Each arm of a hanging robot swings up toward the base plate. This part holds the rubber that stops an overrun and shows the arm's homing pose. Datum: the shoulder axis, x outward, y up, arm's middle plane at z = 0.

- Plate: underside at y = 100, 8 mm thick, M5 threads at x = 21 and 51.
- Arm: 8 mm thick, with a 66 mm hub, 12 mm thick. Its top edge is tangent to the hub and falls 4.15 degrees toward the tip.
- Travel: 30 degrees above level. Homing pose at 20, to be judged by eye.
- Rubber: 8 mm thick, leg from x = 60 to 78, head from 56.5 to 85.5 and 3 mm thick, bearing on the plate. It needs room to bulge as the arm presses it from 30.5 to 36.5 degrees. Beyond that, the arm needs a solid stop.
- The drive's bracket begins at z = 19.
- 300 a year.

The arm must pass the homing pose and still go up 10 degrees, so I slot the block and let the arm rise between two cheeks. The slot is 10 mm wide for the 8 mm arm, in a block 24 mm thick, which leaves 7 mm cheeks. Their sloping lower edge lies less than 1 mm over the arm's top edge at 20 degrees: that is the homing mark.

The slot's roof is cut at the arm's edge for 36.5 degrees, as the solid stop. The rubber hangs in a well from x = 59 to 83, 14 mm wide, and so has 6 mm to bulge along the arm and 3 mm on each side. Its head rests on two ledges in a recess 2.7 mm deep, so the plate nips it by 0.3 mm.

The rubber's volume, 4.4 cm³, sets the well's width. With the arm at 36.5 degrees, a well only as wide as the slot holds 3.9 cm³ with the recess, so the rubber jams before the arm reaches the solid stop. At 14 mm, well and recess hold 5.4 cm³, and the cheeks beside the well are still 5 mm thick. The recess stays 10 mm wide and keeps the head in the middle. The well runs right through the block, up to 48 mm deep, so I mill it from both sides.

The M5 × 25 screws go in from below through the slot. Their heads seat at y = 82, above the roof and out of the arm's way. I mill the block from 6061 and anodise it.

CAD program (build123d, mm):

```python
"""Stop block."""

import math
from build123d import *

SHOULDER_DROP = 100  # plate's underside to the shoulder axes
ARM_L = 290
SWING_UP = 30
CLEAR = {2.5: 2.9, 3: 3.4, 4: 4.5, 5: 5.5, 6: 6.6, 8: 9}
COUNTERBORE = {4: 7.5, 5: 9.5}
BLOCK_SCREWS = (21, 51)  # outward from the shoulder axis
BLOCK_T, BLOCK_IN, BLOCK_KNEE, BLOCK_OUT, BLOCK_LOW, BLOCK_TOE = 24, 3, 56, 89, 51, 60
BLOCK_SLOT, BLOCK_SEAT = 10, 82  # the arm swings up between the cheeks
OVERRUN, BUFFER_GIVE = 0.5, 6
BUFFER_WELL, WELL_W, WELL_R = (59, 83), 14, 3  # from, to: 6 mm longer than the rubber's leg; width: room for all the rubber when the arm meets the roof; corner radius
BUFFER_EAR, BUFFER_HEAD, BUFFER_NIP = 2.5, 3, 0.3  # the plate nips the head on two ledges of the block
HUB_D = 66
TIP_D = 24
ARM_TAPER = math.degrees(math.asin((HUB_D - TIP_D) / 2 / ARM_L))
FOOTED = (Align.CENTER, Align.CENTER, Align.MIN)


def hole(d, depth, mouths, way, lead=0):
    """Holes that run along way from their mouths, with a lead-in if they take a fit."""
    with Locations(*[Plane(m, z_dir=way).location for m in mouths]):
        Cylinder(d / 2, depth, align=FOOTED, mode=Mode.SUBTRACT)
        if lead:
            Cone(d / 2 + lead, d / 2, lead, align=FOOTED, mode=Mode.SUBTRACT)


def block_outline():
    with BuildSketch() as outline:
        Polygon((BLOCK_IN, SHOULDER_DROP), (BLOCK_IN, BLOCK_LOW), (BLOCK_KNEE, BLOCK_LOW), (BLOCK_OUT, BLOCK_TOE), (BLOCK_OUT, SHOULDER_DROP), align=None)
    return outline.sketch


BUFFER_SLOPE = SWING_UP + OVERRUN - ARM_TAPER
ROOF_SLOPE = BUFFER_SLOPE + BUFFER_GIVE
WELL_L, WELL_AT = BUFFER_WELL[1] - BUFFER_WELL[0], sum(BUFFER_WELL) / 2
LEDGE_AT, LEDGE_L = SHOULDER_DROP - BUFFER_HEAD + BUFFER_NIP, BUFFER_EAR + 1


def well_outline(ledge=0.0):
    """The buffer's well in the block's top face, or with ledge the recess of its head."""
    with BuildSketch(Plane.XZ.offset(-SHOULDER_DROP)) as outline:
        with Locations((WELL_AT, 0)):
            RectangleRounded(WELL_L + 2 * ledge, BLOCK_SLOT if ledge else WELL_W, WELL_R)
    return outline.sketch


with BuildPart() as block:
    extrude(block_outline(), BLOCK_T / 2, both=True)
    with Locations(Rot(0, 0, ROOF_SLOPE)):
        Box(4 * BLOCK_OUT, HUB_D, BLOCK_SLOT, mode=Mode.SUBTRACT)
    seats = [(x, BLOCK_SEAT, 0) for x in BLOCK_SCREWS]
    hole(CLEAR[5], SHOULDER_DROP, seats, (0, 1, 0))
    hole(COUNTERBORE[5], SHOULDER_DROP, seats, (0, -1, 0))
    extrude(well_outline(), SHOULDER_DROP - BLOCK_LOW, mode=Mode.SUBTRACT)
    extrude(well_outline(LEDGE_L), SHOULDER_DROP - LEDGE_AT, mode=Mode.SUBTRACT)

result = block.part
```
